We need a worm for a camera lift, 150 a year. It must hold the lift by itself when the motor is off.

The bronze wheel is bought: module 1.25, 40 teeth, for a single-start right-hand worm at 33 mm centres. Measure along the worm from the point under the wheel's centre:
- An angular contact bearing 10 x 22 x 6 lies from -25 to -19.
- Its partner, 12 x 24 x 6, lies from 26.5 to 32.5. Each takes thrust towards its own end.
- The gearmotor's 6 mm shaft comes in from the plus end, through a fixed plate whose near face lies at 33, and reaches back to 20. It has a flat from 20 to 32 and gives 1 N m at 40 rpm.

The wheel's torque is 16 N m rated and 30 N m at peak. The drive is greased and sealed from water.

The wheel's pitch diameter is 50, so 33 mm centres leave 16 for the worm. One start of module 1.25 then has a lead angle of atan(1.25 / 16) = 4.5 degrees, low enough to lock in grease.

At rated torque the thread pushes along the axis with 16 / 0.025 = 640 N, and at peak with 1,200 N. Shoulders at -19 and 26.5 pass this to the bearings. The mesh reaches about 11 to each side, so the full thread is 22 long, and tapers run down to necks just under the root.

The motor's shaft enters a 6 mm bore, which leaves 3 mm of wall inside the 12 mm journal. An M4 set screw on the flat sits at 23, in a 15 mm collar between thread and bearing, where a key can reach it.

It is turned from 42CrMo4 bar, a hard partner for bronze. Seats, bore and thread are cut in one chucking, so the thread runs true to the bearings.

CAD program (CadQuery, mm):

```python
"""Worm. Single start, right-handed; its lead angle of 4.5 degrees locks the lift."""

from math import pi, radians, tan
import cadquery as cq

BEARINGS = {6002: (15, 32, 9), 6801: (12, 21, 5), 6802: (15, 24, 5), 6803: (17, 26, 5), 6903: (17, 30, 7), 7900: (10, 22, 6), 7901: (12, 24, 6)}
WORM_MODULE = 1.25
WORM_D = 16
WORM_L = 22
WORM_LEAD = pi * WORM_MODULE
WORM_FRONT, WORM_REAR, WORM_END, WORM_SCREW = -19, 26.5, 33, 23  # bearing shoulders, face of the motor's plate and set screw, from the wheel's centre; the worm ends 0.4 short of the plate

WORM_TIP, WORM_ROOT = WORM_D / 2 + WORM_MODULE, WORM_D / 2 - 1.25 * WORM_MODULE
WORM_GAP = WORM_LEAD / 2 + 0.1 - 2.5 * WORM_MODULE * tan(radians(20))  # at the root


def worm_blank():
    neck, half, nose = WORM_ROOT - 0.2, WORM_L / 2, WORM_FRONT - BEARINGS[7900][2]
    blank = (
        cq.Workplane("XZ")
        .polyline([
            (0, nose), (4.6, nose), (5, nose + 0.4), (5, WORM_FRONT), (neck, WORM_FRONT), (neck, -half - 3), (WORM_TIP, -half), (WORM_TIP, half),
            (neck, half + 3), (neck, 18), (7.5, 18), (7.5, WORM_REAR), (6, WORM_REAR), (6, WORM_END - 0.8), (5.6, WORM_END - 0.4), (0, WORM_END - 0.4),
        ])
        .close()
        .revolve(360, (0, 0, 0), (0, 1, 0))
    )
    shaft = cq.Workplane("XY", origin=(0, 0, WORM_END - 0.4)).circle(6 / 2).extrude(-13.6)  # the motor's shaft, H7
    return blank.cut(shaft)


rise = WORM_TIP + 0.5 - WORM_ROOT
wide = WORM_GAP / 2 + rise * tan(radians(20))
path = cq.Workplane(obj=cq.Wire.makeHelix(WORM_LEAD, WORM_LEAD, WORM_D / 2))
turn = (
    cq.Workplane("XZ")
    .polyline([(WORM_ROOT, -WORM_GAP / 2), (WORM_ROOT + rise, -wide), (WORM_ROOT + rise, wide), (WORM_ROOT, WORM_GAP / 2)])
    .close()
    .sweep(path, isFrenet=True)
)

worm = worm_blank()
for k in range(-4, 4):
    worm = worm.cut(turn.translate((0, 0, k * WORM_LEAD)))
worm = worm.cut(cq.Workplane("YZ", origin=(7.5, 0, WORM_SCREW)).circle(4 / 2).extrude(-7.5))

result = worm
```
